Z runs outward along the axle from a toy ball's middle.
- Carries and drives one wheel. Driven by an acetal pinion: 10 teeth, module 0.5, 20 degrees, shift +0.3, 11.5 mm away, Z 16.4 to 20.2. Ratio 3.6. A 32-tooth wheel in one piece with the pinion, Z 13.9 to 16.4, passes 3.07 mm from this part's axis.
- Acetal bearings: 5.0 mm bore, Z 9 to 13.5; 9.2 mm bore, Z 20.4 to 26.3.
- Wheel hub: Z 26.5 to 30.2, bore 8.1 mm with two flats 6.7 mm apart. The nut above it has an M8 x 1 thread up to Z 34.5, then narrows to 5.9 mm round the plunger and ends at Z 40.7.
- A 2 mm sensing rod slides through the middle. Its 3.6 mm head, top at Z 7.3, must stop after 3.3 mm outward.
- A 4 mm spring round the rod, 9.7 mm long when fitted, presses a 5.6 mm plunger whose foot is at Z 35.5. The plunger must stop after 1.5 mm inward.
- Loads: 0.093 N m; 60 N sideways on the wheel at Z 9.5.
- 200,000 a year.

Gear, shaft and thread are one PA6 moulding, so no joint between gear and shaft has to carry the torque. PA6 is tough and runs well in acetal.

The ratio sets 36 teeth, 3 mm wide. A twist of 0.093 N m puts 10.3 N on a tooth. The ram bends the shaft most where the hub begins: 60 N x 17 mm on about 39 mm³ gives 26 MPa.

Journals of 4.8 and 9 mm leave 0.2 mm of play. The two flats continue through the thread, so two slides that part on them form it without unscrewing. The rod's bore narrows outward from 2.5 to 2.2 mm and opens at Z 25.8 into a 4.3 mm well, the spring's seat.

Both ends of the shaft are stops: the foot at Z 10.6 catches the rod's head after 3.3 mm, and the end at Z 34 catches the plunger after 1.5 mm. A ring-shaped recess, 1.2 mm deep, thins the gear's disc beside its hub.

The model, in CadQuery:

```python
"""Output gear."""

import math
import cadquery as cq

DRAFT = 0.7
WEB_Z = 26.5
ROD_D = 2
ROD_HEAD_T = 0.8
ROD_Z = (6.5, 38.7)
PLUNGER_TRAVEL = 3.3
SPRING_D = 4
SPRING_SEAT = 25.8
MODULE, PRESSURE_ANGLE, SHIFT, TOOTH_THINNING = 0.5, 20, 0.3, 0.04
PINION_ADDENDUM, WHEEL_ADDENDUM, DEDENDUM = 0.95, 1.15, 1.35  # long teeth stay in mesh when the bores' play is taken up
STAGES = ((8, 28), (10, 32), (10, 36))
LAYERS = ((10.9, 13.4), (13.9, 16.4), (16.9, 19.9))
END_PLAY = 0.2
INNER_JOURNAL_D, INNER_JOURNAL_TOP, JOURNAL_D, JOURNAL_PLAY = 4.8, 13.5, 9, 0.2
THREAD_D = 8
SHAFT_FLATS = 6.6
SHAFT_END = 34
OUTPUT_RECESS = (5.4, 7.1, 1.2)
CASE_TOP = 20.4
BEARING_TOP = WEB_Z - END_PLAY
SHAFT_FOOT = ROD_Z[0] + ROD_HEAD_T + PLUNGER_TRAVEL


def polar(radius, angle):
    return radius * math.cos(math.radians(angle)), radius * math.sin(math.radians(angle))


def turned(*corners):
    """A solid of revolution about Z from its (radius, z) corners."""
    return cq.Workplane("XZ").polyline(corners).close().revolve(360, (0, 0), (0, 1))


def teeth(count, z):
    """Involute outline at height z with a tooth on +X; pinions are shifted out and wheels in."""
    shift, addendum = (SHIFT, PINION_ADDENDUM) if count < 17 else (-SHIFT, WHEEL_ADDENDUM)
    angle, pitch = math.radians(PRESSURE_ANGLE), MODULE * count / 2
    base, tip, root = pitch * math.cos(angle), pitch + MODULE * (addendum + shift), pitch - MODULE * (DEDENDUM - shift)
    involute = lambda a: math.tan(a) - a
    at_pitch = (math.pi / 2 + 2 * shift * math.tan(angle) - TOOTH_THINNING / MODULE) / count
    half = lambda r: math.degrees(at_pitch + involute(angle) - involute(math.acos(min(base / r, 1))))
    start, heel = max(base, root + 0.15), root + 0.1
    middle = (start + tip) / 2
    sketch = cq.Workplane("XY", origin=(0, 0, z)).moveTo(*polar(heel, -half(start)))
    for k in range(count):
        turn = 360 * k / count
        sketch = (
            sketch.lineTo(*polar(start, turn - half(start)))
            .threePointArc(polar(middle, turn - half(middle)), polar(tip, turn - half(tip)))
            .lineTo(*polar(tip, turn + half(tip)))
            .threePointArc(polar(middle, turn + half(middle)), polar(start, turn + half(start)))
            .lineTo(*polar(heel, turn + half(start)))
            .threePointArc(polar(root, turn + 180 / count), polar(heel, turn + 360 / count - half(start)))
        )
    return sketch.close()


GEAR_TOPS = (LAYERS[1][1] + 0.3, CASE_TOP - END_PLAY)


def make_output_gear():
    """The last wheel on its hollow shaft: two journals, the wheel's flats, the nut's thread and the spring's well."""
    (foot, top), (hub, rim, depth) = LAYERS[2], OUTPUT_RECESS
    neck, journal, shoulder, guide, well = INNER_JOURNAL_D / 2, JOURNAL_D / 2, INNER_JOURNAL_TOP + END_PLAY, (ROD_D + JOURNAL_PLAY) / 2, SPRING_D / 2 + 0.15

    flat_tip = SHAFT_FLATS / 2 - 0.09
    flat_root = flat_tip + (SHAFT_END - WEB_Z) * math.tan(math.radians(DRAFT))
    flats = (
        cq.Workplane("YZ")
        .polyline([(-flat_root, WEB_Z), (flat_root, WEB_Z), (flat_tip, SHAFT_END), (-flat_tip, SHAFT_END)])
        .close()
        .extrude(THREAD_D, both=True)
    )
    end = (
        cq.Workplane("XY", origin=(0, 0, WEB_Z))
        .circle(THREAD_D / 2)
        .extrude(SHAFT_END - WEB_Z)
        .faces(">Z")
        .edges()
        .chamfer(0.4)
        .intersect(flats)
    )

    recess = turned((0, top), (0, top - depth), (rim - 0.2, top - depth), (rim, top))
    shaft = turned(
        (0, SHAFT_FOOT), (neck - 0.3, SHAFT_FOOT), (neck, SHAFT_FOOT + 0.3), (neck, shoulder), (neck + 0.35, shoulder), (neck + 0.4, foot),
        (hub + 0.1, foot), (hub, GEAR_TOPS[1]), (journal, GEAR_TOPS[1]), (journal, BEARING_TOP - 0.8), (journal - 0.03, WEB_Z), (0, WEB_Z),
    )
    bore = turned((0, SHAFT_FOOT), (guide + 0.15, SHAFT_FOOT), (guide, SPRING_SEAT), (well, SPRING_SEAT), (well + 0.08, SHAFT_END), (0, SHAFT_END))
    return teeth(STAGES[2][1], foot).extrude(top - foot).cut(recess).union(shaft).union(end).cut(bore)


result = make_output_gear()
```
